The last section of a robot forearm carries the turning wrist unit, which is lowered in from above. Heights count from its joint with the arm below, where the arm is a rounded oval 75 × 67 mm and a half-round sleeve stands up 12 mm, 2.7 mm inside the skin; the arm should narrow toward the wrist. The unit's collar, an oval 58.8 × 50.8 mm and 16 mm high, has its underside at 58 mm and holes for three 3 mm screws at 65 mm, at 35°, 90° and 145° from the wide axis; its lower frame, 43.7 mm deep between 18.6 and 26 mm and reaching 31.8 mm from the arm's axis at 0°, must not sway, and finger lines can press the collar down with 600 N. We need 50 a year for dry labs.

The housing has to guide the wrist unit in, carry 600 N and continue the arm's outline. A closed ring does all three. I print it upright in ABS, which glues well to the sleeve.

- **Opening:** 59.2 × 51.2 mm, 0.2 mm clear of the collar all round. The frame's long end stands 2.2 mm past it, so the unit can't go straight down: lower it 3.2 mm off centre, away from that end, until the collar is 1 mm above the rim, then move it to the middle and lower it home.
- **Ledges:** two, each 24 mm long, reach in to 22 mm from the axis under the collar. They touch it over about 120 mm², so 600 N gives 5 MPa. Their undersides slope at 45° and print without support.
- **Ribs:** 2 mm wide, they carry the same 22 mm face down beside the frame's upper half, with 0.15 mm of play a side.
- **Wall:** 2.5 mm round the sleeve, 1.8 mm above it to save weight, and about 4 mm at the screws, enough to sink their heads.

The rim is scooped on one side, down to the level of the collar's underside.

The model, in build123d:

```python
"""Wrist housing. Heights start at the arm's elbow end: the joint with the arm below is at z = 205. x is the wide axis.
What is worked out for the finger servos, fingers and thumb does not shape this part."""

import functools
import math
from build123d import *

PLAY = 0.3  # between printed faces that move
CLEAR = 3.3
SINK_D = 6.0  # head of the countersunk screws
ARM = [(22, 44.5, 41), (55, 45.5, 42), (88, 44.5, 41.5), (121, 41.5, 39.5), (154, 39, 36.5), (187, 38, 34.5), (220, 37, 33), (253, 35.8, 31.5), (286, 31.3, 27.8)]
ARM_FULL, WALL = 2.5, 2.5
TUBE_WALL = 1.8
HOUSING_Z = 205
RIM_Z = 281
LAP_OUT = 1.15
BAND_L = 12
RIB_W = 2
SCOOP_WAY, SCOOP = 250, [(2, 281), (20, 276), (32, 262)]  # the cuff is scooped behind the hand
TAB_Z = 26.6
TAB_T = 2.5
SHAFT_OFF = 10.15
BOSS_Z = 39.6
SERVO_Y = -23.5
REAR_X, REAR_Z, FRONT_X, FRONT_Z = 15, 49.8, 20.6, 104.3
PULLEY_R = 11.5
ROLL_X = -4.5
ROLL_POSE = 40
PINION_TEETH = 11
GEAR_TEETH = 20
WRIST_SERVO_Z = 194.5
COLLAR_Z = 263
COLLAR_SIZE = (29.6, 25.6)
LEDGE_Y = 22
COLLAR_SCREWS, COLLAR_SCREW_Z = (35, 90, 145), 270
CARRIER_Z = WRIST_SERVO_Z + TAB_Z + TAB_T
BOLT_X, BOLT_Z, LEAN = -2.5, 313, 10
PALM_T = 18
CUP_AT, CUP_ANGLE, CUP_RANGE = (42, 13), 33, 10  # the diagonal hinge of ring and little finger
CUP_LUG = 9
CUP_KNUCKLE = 24
OVER_BOLT = 5.8
THUMB_AXIS, THUMB_TURN, THUMB_ROOT = (20, -20), 85, (-2, 20)
LINK_R = 6.5
MEAN_ARM, KNUCKLE_ARM, THUMB_ARM = 6.7, 7.7, 6.1  # of a closing tendon over a whole bend, in which it lifts off its ring: at a pin, a knuckle and the thumb's bolt
KNUCKLE_X = LINK_R - PALM_T / 2
LENGTHS = {"Inner": (41, 34, 29), "Outer": (39, 31, 28), "Thumb": (51, 37)}  # the two inner fingers are the long ones
FINGERS = {"index": ("Outer", -25.5, 106), "middle": ("Inner", -2.5, 108), "ring": ("Inner", 21, 105), "little": ("Outer", 44.5, 103)}
THUMB_PIN, THUMB_OPEN = (-54, 8), -79
RANGES = {"finger": (90, 95, 95), "thumb": (90, 80, 100)}
STROKES = {"thumb": (90, 53, 54), "index": (90, 79, 47), "middle": RANGES["finger"], "ring": RANGES["finger"], "little": RANGES["finger"]}
CUP_STROKES = {"ring": 3, "little": 5}
CLOSED = {"thumb": 1, "index": 0.715, "middle": 0.4, "ring": 0.21, "little": 0.08}


def rod(start, way, d, length, mode=Mode.ADD):
    add(Solid.make_cylinder(d / 2, length, Plane(start, z_dir=way)), mode=mode)


def bore(start, way, d, depth, mouth=0.0, far=0.0):
    """A hole from start along way, with a 45 degree lead-in or countersink at its mouth and at its far end."""
    r = d / 2
    near = [(r + mouth, 0), (r, mouth)] if mouth else [(r, 0)]
    end = [(r, depth - far), (r + far, depth)] if far else [(r, depth)]
    section = Face(Wire.make_polygon([(u, 0, w) for u, w in [(0, 0), *near, *end, (0, depth)]]))
    add(Plane(start, z_dir=way).location * Solid.revolve(section, 360, Axis.Z), mode=Mode.SUBTRACT)


def countersink(seat, way, depth, above=8):
    """Clearance for a countersunk screw whose head lies at seat, and the well above it."""
    bore(seat, way, CLEAR, depth, (SINK_D - CLEAR) / 2 + 0.02)
    rod(seat, -Vector(way), SINK_D + 0.04, above, Mode.SUBTRACT)


def slab(axis, outline, span):
    """The outline, on the other two axes in their order, drawn along one axis."""
    at = {"x": lambda u, v, w: (w, u, v), "y": lambda u, v, w: (u, w, v), "z": lambda u, v, w: (u, v, w)}[axis]
    return Solid.extrude(Face(Wire.make_polygon([at(u, v, span[0]) for u, v in outline])), at(0, 0, span[1] - span[0]))


def box(x, y, z):
    return slab("z", [(x[0], y[0]), (x[1], y[0]), (x[1], y[1]), (x[0], y[1])], z)


def oval(z, x, y, full, seam=0):
    """A closed section between the x and y given; full is 2 for an ellipse, more for a squarer one. It is two curves that meet at the angle seam."""
    def at(degrees):
        c, s = polar(1, degrees)
        r = (abs(c) ** full + abs(s) ** full) ** (-1 / full)
        return Vector((x[0] + x[1] + (x[1] - x[0]) * r * c) / 2, (y[0] + y[1] + (y[1] - y[0]) * r * s) / 2, z)
    halves = [[start + 15 * k for k in range(13)] for start in (seam, seam + 180)]
    return Wire([Edge.make_spline([at(a) for a in half], [(at(a + 0.15) - at(a - 0.15)) * 50 for a in (half[0], half[-1])], parameters=list(range(13)), scale=False) for half in halves])


def point(frame, x=0.0, y=0.0, z=0.0):
    return (frame * Pos(x, y, z)).position


def heading(frame, x=0.0, y=0.0, z=1.0):
    return (point(frame, x, y, z) - frame.position).normalized()


def polar(r, degrees):
    return r * math.cos(math.radians(degrees)), r * math.sin(math.radians(degrees))


def arm_size(z):
    k = min(int((z - ARM[0][0]) // (ARM[1][0] - ARM[0][0])), len(ARM) - 2)
    t = (z - ARM[k][0]) / (ARM[k + 1][0] - ARM[k][0])
    return [u + (v - u) * t for u, v in zip(ARM[k][1:], ARM[k + 1][1:])]


def arm_oval(z, size, depth=0.0, seam=45):
    return oval(z, (depth - size[0], size[0] - depth), (depth - size[1], size[1] - depth), ARM_FULL, seam)


@functools.cache
def skin(depth=0.0):
    """The forearm's outer body, or the body that lies so deep under it."""
    rows = [(ARM[0][0] - 33, ARM[0][1] - 2, ARM[0][2] - 2), *ARM]
    return Solid.make_loft([arm_oval(z, size, depth, 0) for z, *size in rows])


def level(z0, z1):
    return box((-70, 70), (-70, 70), (z0, z1))


def oval_radius(size, degrees):
    c, s = polar(1, degrees)
    return (abs(c / size[0]) ** ARM_FULL + abs(s / size[1]) ** ARM_FULL) ** (-1 / ARM_FULL)


def collar_screws():
    """Seat and outward direction of each screw that holds the collar."""
    return [(Vector(*polar(oval_radius(arm_size(COLLAR_SCREW_Z), a) - 0.4, a), COLLAR_SCREW_Z), Vector(*polar(1, a))) for a in COLLAR_SCREWS]


def servo_frame(x, row, toward):
    """A finger servo on the bed, its shaft end toward the wrist (1) or the elbow (-1)."""
    return Plane((x, SERVO_Y, row + toward * SHAFT_OFF), x_dir=(0, 0, toward), z_dir=(0, 1, 0)).location


BAY = {"little": (-REAR_X, REAR_Z, -1), "ring": (-FRONT_X, FRONT_Z, -1), "middle": (0, FRONT_Z, 1), "index": (FRONT_X, FRONT_Z, -1), "thumb": (REAR_X, REAR_Z, -1)}
SERVOS = {digit: servo_frame(*place) for digit, place in BAY.items()}
ROLL = Pos(ROLL_X, 0, 0) * Rot(0, 0, ROLL_POSE)
ON_FORK = Pos(BOLT_X, 0, BOLT_Z) * Rot(0, -LEAN, 0)
HAND = ROLL * ON_FORK
CUP = Pos(0, *CUP_AT) * Rot(CUP_ANGLE, 0, 0)  # z along the diagonal bolt from under its head, y toward the segments
CUP_START = {"little": CUP_LUG + PLAY, "ring": CUP_LUG + CUP_KNUCKLE + 2 * PLAY}
KNUCKLES = {finger: Pos(KNUCKLE_X, y, z) for finger, (_, y, z) in FINGERS.items()}
THUMB = Pos(*THUMB_AXIS, 0) * Rot(0, 0, 90 + THUMB_TURN)  # the thumb stands out along -x
THUMB_KNUCKLE = Pos(THUMB_PIN[0], 0, THUMB_PIN[1]) * Rot(0, THUMB_OPEN, 0)
THUMB_TENDON_Z = sum(THUMB_ROOT) / 2


def kind(digit):
    return "thumb" if digit == "thumb" else "finger"


def bends(digit):
    return [CLOSED[digit] * stroke for stroke in STROKES[digit]]


def cupped(finger):
    """The frame of a finger's part of the palm."""
    return HAND * CUP * Rot(0, 0, -CLOSED[finger] * CUP_STROKES[finger]) * CUP.inverse() if finger in CUP_START else HAND


def chain(digit):
    """For each hinge of a digit that has a pin: the frame of its tongue, and that of the link on it."""
    if digit == "thumb":
        frame, lengths, angles = HAND * THUMB * THUMB_KNUCKLE, LENGTHS["Thumb"], bends(digit)[1:]
    else:
        frame, lengths, angles = cupped(digit) * KNUCKLES[digit], LENGTHS[FINGERS[digit][0]], bends(digit)
    out = []
    for length, angle in zip(lengths, angles):
        out.append((frame, frame * Rot(0, angle, 0)))
        frame = out[-1][1] * Pos(0, 0, length)
    return out


CHAINS = {digit: chain(digit) for digit in CLOSED}
PARTS = {digit: ("first", "tip") if digit == "thumb" else ("first", "second", "tip") for digit in CLOSED}
CLOSING_SIDE = {digit: 1 if x > 0 else -1 for digit, (x, _, _) in BAY.items()}  # the side of its pulley at which a closing tendon leaves


def pulley_travel(digit, angles=None):
    """Degrees of the servo for a digit's whole stroke, or for those angles: the tendon that each hinge takes, over the pulley's radius."""
    arms = (THUMB_ARM if digit == "thumb" else KNUCKLE_ARM, MEAN_ARM, MEAN_ARM)
    return (sum(a * r for a, r in zip(angles or STROKES[digit], arms)) + CUP_STROKES.get(digit, 0) * OVER_BOLT) / PULLEY_R


def xyz(v):
    return [round(c, 4) for c in Vector(v)]


joints, couples = [], []


def hinge(name, on, moves, at, axis, span=None):
    joints.append({"name": name, "type": "hinge", "on": on, "moves": moves, "at": xyz(at), "axis": xyz(axis), **({"range": [round(a, 2) for a in span]} if span else {})})


couples.append({"follows": "pinion", "drive": "wrist", "ratio": -GEAR_TEETH / PINION_TEETH, "between": ["Pinion-1", "Wrist gear-1"]})
for digit in BAY:
    travel, closed, on = pulley_travel(digit), CLOSED[digit], "hand"
    hinge(digit, "forearm", digit + " pulley", point(SERVOS[digit], z=BOSS_Z), (0, CLOSING_SIDE[digit], 0), (-closed * travel, (1 - closed) * travel))
    hinges = [(f"{digit} {part}", frame.position, heading(frame, 0, 1, 0)) for part, (frame, _) in zip(PARTS[digit], CHAINS[digit])]
    spans = list(zip(RANGES[kind(digit)], STROKES[digit]))
    if digit == "thumb":
        hinges.insert(0, ("thumb base", point(HAND * THUMB, z=THUMB_TENDON_Z), heading(HAND)))
    if digit in CUP_START:
        hinges.insert(0, (f"{digit} palm", point(HAND * CUP, z=CUP_START[digit] + CUP_KNUCKLE / 2), -heading(HAND * CUP)))
        spans.insert(0, (CUP_RANGE, CUP_STROKES[digit]))
    for (body, at, axis), (span, stroke) in zip(hinges, spans):
        hinge(body + " hinge", on, body, at, axis, (-closed * stroke, span - closed * stroke))
        couples.append({"follows": body + " hinge", "drive": digit, "ratio": round(stroke / travel, 5), "cable": True})
        on = body

with BuildPart() as housing:
    add(skin() & level(HOUSING_Z, RIM_Z))
    room = [arm_oval(z, arm_size(z), wall) for z, wall in ((HOUSING_Z - 1, WALL), (HOUSING_Z + BAND_L, WALL), (220, TUBE_WALL), (238, TUBE_WALL), (COLLAR_Z - 4, TUBE_WALL))]
    add(Solid.make_loft(room + [arm_oval(z, COLLAR_SIZE) for z in (COLLAR_Z, RIM_Z + 1)], ruled=True), mode=Mode.SUBTRACT)
    for side in (-1, 1):  # ledges under the collar, and ribs below them that steady the wrist unit's lower frame
        for half, foot in ((12, COLLAR_Z - 1), (RIB_W / 2, CARRIER_Z + 3.5)):
            add(slab("x", [(side * LEDGE_Y, COLLAR_Z), (side * LEDGE_Y, foot), (side * 32, foot - 10), (side * 32, COLLAR_Z)], (-half, half)) & skin(LAP_OUT))
    with BuildSketch(Plane((0, 0, 0), x_dir=polar(1, SCOOP_WAY), z_dir=polar(1, SCOOP_WAY - 90))):
        with BuildLine():
            ThreePointArc(*SCOOP)
            Polyline(SCOOP[2], (50, SCOOP[2][1]), (50, RIM_Z + 5), (SCOOP[0][0], RIM_Z + 5), SCOOP[0])
        make_face()
    extrude(amount=50, both=True, mode=Mode.SUBTRACT)
    for seat, out in collar_screws():
        countersink(seat, -out, 7)

result = housing.part
```
